The lowest part of a 10 ml pipette holds the disposable tip and is the chamber in which the piston meters air. Heights are from its lower end. Tips need a cone 15.2 mm across at the end and 15.8 mm at 16 mm up, and are pressed on with up to 60 N. The piston, 28.1 mm across, works in a 28.4 mm bore; its crown comes down to 30.5 mm, and its greased rubber lip, 29 mm across when free, reaches up to 56.9 mm. Above, a fixed carrier offers a male M32 × 1.5 thread from 70 to 76.5 mm and a shoulder at 79.5 mm. A porous filter plug, 11 mm across and 10 mm long, must sit in the cone and be changed with tweezers. A sliding cover leaves 36.4 mm of width, and 16.5 mm round the cone. Users unscrew the part by hand and steam it at 121 °C. 20,000 a year are needed.

Steam, a rubbing seal and a wedged tip all meet here, so I use unfilled PPSU: it stands repeated steaming, and without glass it won't wear the lip.

One moulding carries cone, chamber and thread, which leaves no joint to leak. The mould's draft would change the bore along the stroke, so the bore is cut straight to H8 and polished, in the same set-up as the thread. It runs from 29.5 to 64 mm, leaving 1 mm under the piston. A cone above leads the lip in, and the thread's 30.4 mm inner diameter lets the lip pass with 0.7 mm to spare all round.

The wall round the bore is 1.2 to 1.55 mm, and thicker at the thread. A sloping floor about 2 mm thick, with rounded corners, carries the 60 N from the cone into it.

The filter rests on a step at 10.5 mm and is gripped over 3 mm by a 10.91 mm bore. Below that the mouth opens to 12.9 mm, leaving 0.9 mm round the plug for tweezers.

CAD program (OpenSCAD, mm):

```openscad
// Cylinder. The tip cone. Its wide mouth lets tweezers grip the filter; above the filter's seat are the metering bore and the thread

$fn = 96;

BORE = 28.4;
CARRIER_Z = 79.5;
CYLINDER_THREAD = 32;
CYLINDER_PITCH = 1.5;
CYLINDER_THREAD_L = 10;
CYLINDER_R = 17.65;
BORE_H = 29.5;
CONE_R = [7.6, 8.05];
MOUTH_R = 6.45;
FILTER_SEAT = 10.5;
FILTER_GRIP = 10.91;
CYLINDER_MINOR = CYLINDER_THREAD - 1.08 * CYLINDER_PITCH;

r = BORE / 2;
thread = CYLINDER_THREAD / 2;
minor = CYLINDER_MINOR / 2;
top = CARRIER_Z;
tapped = CARRIER_Z - CYLINDER_THREAD_L;

points = [
    [MOUTH_R, 0], [CONE_R[0], 0], [CONE_R[1], 25], [r + 1.2, 27.5],
    [r + 1.55, tapped - 7], [CYLINDER_R - 0.15, tapped - 1], [CYLINDER_R, top], [thread, top],
    [thread, tapped], [minor, tapped], [minor, tapped - 2.5], [r, tapped - 5.5],
    [r, BORE_H], [r - 0.8, BORE_H], [r - 0.9, BORE_H - 0.6], [6.4, 26.8],
    [6.2, FILTER_SEAT + 1.5], [4.85, FILTER_SEAT + 1.5], [4.8, FILTER_SEAT], [FILTER_GRIP / 2, FILTER_SEAT],
    [FILTER_GRIP / 2, FILTER_SEAT - 3], [MOUTH_R - 0.06, FILTER_SEAT - 5],
];

// blends are [index of a point, radius]
blends = [[1, 0.7], [2, 1], [3, 1.5]];

function unit(v) = v / norm(v);

// arc of the given radius, tangent to both sides of the corner p between a and b
function fillet(a, p, b, radius, steps = 16) =
    let (
        u = unit(a - p),
        v = unit(b - p),
        w = unit(u + v),
        half = acos(u * v) / 2,
        centre = p + w * radius / sin(half),
        middle = atan2(-w[1], -w[0]),
        sweep = sign(u[0] * v[1] - u[1] * v[0]) * (90 - half)
    )
    [for (i = [0:steps])
        let (angle = middle + sweep * (1 - 2 * i / steps))
        centre + radius * [cos(angle), sin(angle)]];

module profile() {
    polygon([
        points[0],
        for (blend = blends)
            let (i = blend[0])
            each fillet(points[i - 1], points[i], points[i + 1], blend[1]),
        for (i = [len(blends) + 1:len(points) - 1]) points[i],
    ]);
}

rotate_extrude() profile();
```
